At the rear of a serving robot's bridge, a future camera and top cover need a support, 20 a year. The bridge's flat top has M3 threads at 154 and 190 mm from the robot's middle and 28 mm either side of the centre line, with no room for long screws below. The camera's block, 24 × 48 mm, hangs under a face that rises outward at 26.5 degrees; its two M3 threads are 32 mm apart, 291 mm out and 40 mm above the bridge. The cover takes two upright M3 fixings 49 mm either side of the centre line, 272 mm out and 47 mm above the bridge, and may pass on a 50 N horizontal push.

Three faces at three angles are needed, which one folded sheet gives. I use 3 mm 5052-H32 aluminium, laser-cut and bent at an inside radius of 4 mm. This alloy folds without cracking and needs no paint.

The base is 76 mm wide and lies on the bridge. Its four holes are countersunk, so short M3 screws hold it with their heads nearly level. The slope carries the camera block underneath, on two more countersunk screws from above.

Beside the slope, two horns bend upright for the cover. Their holes are slots, 3.4 mm wide and 6 mm high, since the height of the horns adds up the errors of two bends. The slots' middles lie 47 mm above the bridge, level with the cover's fixings, so an M3 screw has 1.5 mm of play either way. One degree too much at the first bend lifts the horns by about 1 mm, and slots only 1 mm higher would leave 0.5 mm for that.

Windows 34 mm wide open the base and the slope. The weakest section is at the base's outer screws, where window and countersinks leave about 28 mm. There 50 N on a 47 mm lever gives 2.35 N m, or about 55 MPa.

The part in OpenSCAD (millimetres):

```openscad
// Rear bracket. x runs rearward from the robot's middle and z up from the floor; the bridge's top is at z = 976.

$fn = 96;
eps = 0.01;

SIDES = [1, -1];  // left and right
CLEAR = 3.4;  // clearance hole for M3
SHEET = 2;  // the bridge's folded steel; this part has BRACKET_T and BRACKET_R
WEB_X = 256;
ARCH_X = 222;  // centre of the bridge's corners
ARCH_Z = 940;
ARCH_R = WEB_X - ARCH_X;
BRIDGE_FLOOR = ARCH_Z + ARCH_R + SHEET;
BRACKET_T = 3;
BRACKET_R = 4;
BRACKET_Y = 38;
BRACKET_X = 145;
BRACKET_KNEE = 209;
SLOPE = 26.5;
BRACKET_SCREWS = [for (x = [154, 190], s = SIDES) [x, s * 28]];
BRACKET_WINDOW_Y = 17;
BASE_WINDOW = [160, 192];
SLOPE_WINDOW = [16, 52];
HORN_Y = [41, 57];
HORN_AT = 63;
HORN_TOP = 1033;
HORN_SCREW_Z = 1023;
REAR_TIP = 93;
CRADLE_AT = 80;
CRADLE_HOLES = [8, 16];

KNEE = [BRACKET_KNEE, 0, BRIDGE_FLOOR + BRACKET_T + BRACKET_R];
HORN_AXIS = KNEE + HORN_AT * [cos(SLOPE), 0, sin(SLOPE)];
HORN_FACE = HORN_AXIS.x + BRACKET_R;  // the horns' face towards the robot's middle
HORN_WIDTH = HORN_Y[1] - HORN_Y[0];
HORN_MID = (HORN_Y[0] + HORN_Y[1]) / 2;

function polar(r, a) = r * [cos(a), sin(a)];

// A rectangle by its limits, with corners of radius r.
module patch(u, v, r) {
    translate([u[0] + r, v[0] + r])
        offset(r = r)
            square([u[1] - u[0] - 2 * r, v[1] - v[0] - 2 * r]);
}

// A flat that rises from the x axis, with its two far corners rounded.
module tab(width, length, r) {
    hull() {
        translate([-width / 2, 0])
            square([width, length - r]);
        for (s = SIDES)
            translate([s * (width / 2 - r), length - r])
                circle(r);
    }
}

// Sheet bent about the y axis, between two angles in the xz plane; its ends reach eps into the flats.
module bend(start, end, width, r = BRACKET_R, t = BRACKET_T, steps = 24) {
    angles = [for (i = [0:steps]) start + (end - start) * i / steps];
    before = polar(eps, start - 90);
    after = polar(eps, end + 90);
    rotate([90, 0, 0])
        linear_extrude(width, center = true)
            polygon(concat(
                [polar(r + t, start) + before],
                [for (a = angles) polar(r + t, a)],
                [polar(r + t, end) + after, polar(r, end) + after],
                [for (i = [steps:-1:0]) polar(r, angles[i])],
                [polar(r, start) + before]
            ));
}

// Countersunk screw hole, down from the sheet's top at z = 0.
module countersink(r = CLEAR / 2, head = 3.4, depth = BRACKET_T) {
    translate([0, 0, -depth - eps])
        cylinder(r = r, h = depth + eps);
    translate([0, 0, r - head])
        cylinder(r1 = r, r2 = head + eps, h = head - r + eps);
}

// Puts the slope's underside at z = 0, with x up the slope from the knee.
module on_ramp() {
    translate(KNEE)
        rotate([0, -SLOPE, 0])
            translate([0, 0, -BRACKET_R - BRACKET_T])
                children();
}

module base() {
    difference() {
        translate([BRACKET_KNEE, 0, BRIDGE_FLOOR])
            rotate(90)
                linear_extrude(BRACKET_T)
                    tab(2 * BRACKET_Y, BRACKET_KNEE - BRACKET_X, 3);
        translate([0, 0, BRIDGE_FLOOR - eps])
            linear_extrude(BRACKET_T + 2 * eps)
                patch(BASE_WINDOW, [-BRACKET_WINDOW_Y, BRACKET_WINDOW_Y], 4);
        for (p = BRACKET_SCREWS)
            translate([p.x, p.y, BRIDGE_FLOOR + BRACKET_T])
                countersink();
    }
}

module slope(length) {
    arm = HORN_AT - 18;
    half = [
        [0, BRACKET_Y],
        [arm, BRACKET_Y],
        [arm + 6, HORN_Y[1]],
        [HORN_AT, HORN_Y[1]],
        [HORN_AT, HORN_Y[0]],
        [HORN_AT - 4, HORN_Y[0]],
        [HORN_AT - 4, BRACKET_Y],
        [length, BRACKET_Y]
    ];
    difference() {
        linear_extrude(BRACKET_T)
            polygon(concat(half, [for (i = [len(half) - 1:-1:0]) [half[i].x, -half[i].y]]));
        translate([0, 0, -eps])
            linear_extrude(BRACKET_T + 2 * eps)
                patch(SLOPE_WINDOW, [-BRACKET_WINDOW_Y, BRACKET_WINDOW_Y], 4);
        for (s = SIDES)
            translate([CRADLE_AT + CRADLE_HOLES[0], s * CRADLE_HOLES[1], BRACKET_T])
                countersink();
    }
}

module horn() {
    translate([HORN_AXIS.x, HORN_MID, HORN_AXIS.z])
        bend(SLOPE - 90, 0, HORN_WIDTH);
    translate([HORN_FACE, HORN_MID, HORN_AXIS.z])
        rotate([90, 0, 90])
            linear_extrude(BRACKET_T)
                difference() {
                    tab(HORN_WIDTH, HORN_TOP - HORN_AXIS.z, 6);
                    // level with the cover's fixing, for equal play up and down
                    translate([0, HORN_SCREW_Z - HORN_AXIS.z])
                        hull()
                            for (s = SIDES)
                                translate([0, s * (6 - CLEAR) / 2])
                                    circle(d = CLEAR);
                }
}

module camera_bracket(length) {
    base();
    translate(KNEE)
        bend(-90, SLOPE - 90, 2 * BRACKET_Y);
    on_ramp()
        slope(length);
    horn();
    mirror([0, 1, 0])
        horn();
}

union() {
    camera_bracket(REAR_TIP);
}
```
